Servo drives warm the inside of a six-sided drum. This part closes one of its corners and lets air through.

- Two faces of the drum, each 360 from its axis, meet here with a turn of 60°.
- Each face offers M4 threads at 97 and 147 from its middle, 80 above and below mid-height.
- The supports behind the faces end 160 from the middle. The gearbox wall on each face ends at 78.
- Floor and rim are 202 apart. The rim above reaches 362 from the axis and is rounded at the corner to a radius of 70.
- Free air opening: at least 25 cm².
- It carries no load beyond a knock from a foot, and comes off for service with a hex key.
- The drives run on 230 V. All live terminals inside the drum are finger-safe.
- The cover is earthed through the supports, whose seats are bare metal.
- 160 a year.

With no load to carry, 2 mm S235 is enough, and it brings the outside to 362, level with the rim. The blank is laser cut with all its openings while flat, then rolled through 60° to an inner radius of 68. The outside is then 70, like the rim's corner.

At that radius the curve begins 168.6 from the middle of each face, beyond the supports' ends at 160, so only the flat wings lie on them. The wings end at 84, 6 mm from the gearbox wall. The height of 194 leaves 4 mm at top and bottom.

Eight holes of 4.5 take the M4 screws. Six slanted openings of different lengths, the longest with sides of 17 and 78, add up to about 28 cm². Cutting them costs only laser time. The widest are 15 mm across and let a finger in, so they rely on the finger-safe terminals inside. The outer corners are rounded to 10. The cover is painted black, but masked where its wings lie on the supports: bare metal there carries the earth.

CAD program (build123d, mm):

```python
"""Vent cover.

The origin lies on the axis of the roll, 337.2 from the drum's axis, at mid-height; x points outward through the corner, z up.
"""

from functools import cache
from math import cos, pi, radians, sin, tan
from build123d import *

COS30, TAN30 = cos(pi / 6), tan(pi / 6)
CLEAR = {3: 3.4, 4: 4.5, 5: 5.5, 6: 6.6, 8: 9, 12: 13.5}  # clearance holes, by thread
DRUM_R = 360
DRUM_CORNER = 68
SCREW_ROW = 80  # cover screws, above and below mid-height
COVER_SCREWS = (97, 147)
COVER_T, COVER_H, COVER_START, COVER_CORNER = 2, 194, 84, 10
COVER_VENTS = [(5, -18, 17, 78), (-31, 6, 17, 46), (-58, -24, 17, 38),  # along, up, width, length
               (-64, 6, 12, 18), (-74, 26, 8, 11), (-52, 25, 9, 13)]
VENT_RISE, VENT_FALL, VENT_TIP = 25, -38, 1


def turned(point, angle):
    """A point of the plane, turned about the origin."""
    c, s = cos(radians(angle)), sin(radians(angle))
    return point[0] * c - point[1] * s, point[0] * s + point[1] * c


def both(values):
    return [sign * v for sign in (-1, 1) for v in values]


def rounded(corners, plane=Plane.XY):
    """A polygon of (x, y) or (x, y, corner radius)."""
    with BuildSketch(plane) as outline:
        Polygon(*[c[:2] for c in corners], align=None)
        for x, y, radius in (c for c in corners if len(c) > 2):
            fillet(outline.vertices().sort_by_distance((x, y, 0))[0], radius)
    return outline.sketch


COVER_ARC = (DRUM_CORNER + COVER_T / 2) * pi / 3  # developed length of the roll
COVER_TANGENT = (DRUM_R - DRUM_CORNER) * TAN30  # where on a face the roll begins


def developed(y):
    """How far from the middle of a cover a place on the face lies."""
    return COVER_ARC / 2 + COVER_TANGENT - y


COVER_HOLES = [(s, z) for s in both([developed(y) for y in COVER_SCREWS]) for z in both([SCREW_ROW])]


def on_cover(s):
    """The plane across the cover at s from its middle: x outward from the inner face, y up."""
    rolled = max(-COVER_ARC / 2, min(COVER_ARC / 2, s))
    angle = 60 * rolled / COVER_ARC
    return Plane(turned((DRUM_CORNER, s - rolled), angle), turned((1, 0), angle), turned((0, -1), angle))


def vent_rows(s, z, width, length):
    """A slanted vent as rows of (along, bottom, top); its two tips are blunted."""
    (fall_s, fall_z), (rise_s, rise_z) = turned((width, 0), VENT_FALL), turned((length, 0), VENT_RISE)
    top = lambda u: z + min(u, rise_s) * rise_z / rise_s + max(u - rise_s, 0) * fall_z / fall_s
    bottom = lambda u: z + min(u, fall_s) * fall_z / fall_s + max(u - fall_s, 0) * rise_z / rise_s
    knees = sorted([VENT_TIP, fall_s, rise_s, fall_s + rise_s - VENT_TIP])
    steps = [a + (b - a) * i / n for a, b in zip(knees, knees[1:]) for n in [int((b - a) / 12) + 1] for i in range(n)]
    return [(s + u, bottom(u), top(u)) for u in [*steps, knees[-1]]]


@cache
def make_plain_cover():
    outside, wing = DRUM_CORNER + COVER_T, COVER_TANGENT - COVER_START
    tips = lambda r: [turned((r, -wing), -30), turned((r, wing), 30)]
    (a, b), (c, d) = tips(outside), tips(DRUM_CORNER)
    with BuildPart() as cover:
        extrude(rounded([a, (outside / COS30, 0, outside), b, d, (DRUM_CORNER / COS30, 0, DRUM_CORNER), c]), COVER_H / 2, both=True)
        fillet([e for e in cover.edges() if abs(e.length - COVER_T) < 1e-6], COVER_CORNER)
        with Locations(*[on_cover(s) * Pos(0, z) * Rot(0, 90, 0) for s, z in COVER_HOLES]):
            Cylinder(CLEAR[4] / 2, 4 * COVER_T, mode=Mode.SUBTRACT)
    return cover.part


with BuildPart() as cover:
    add(make_plain_cover())
    for vent in COVER_VENTS:
        rows = [rounded([(-2, z0), (COVER_T + 2, z0), (COVER_T + 2, z1), (-2, z1)], on_cover(s)) for s, z0, z1 in vent_rows(*vent)]
        loft(rows, ruled=True, mode=Mode.SUBTRACT)

result = cover.part
```
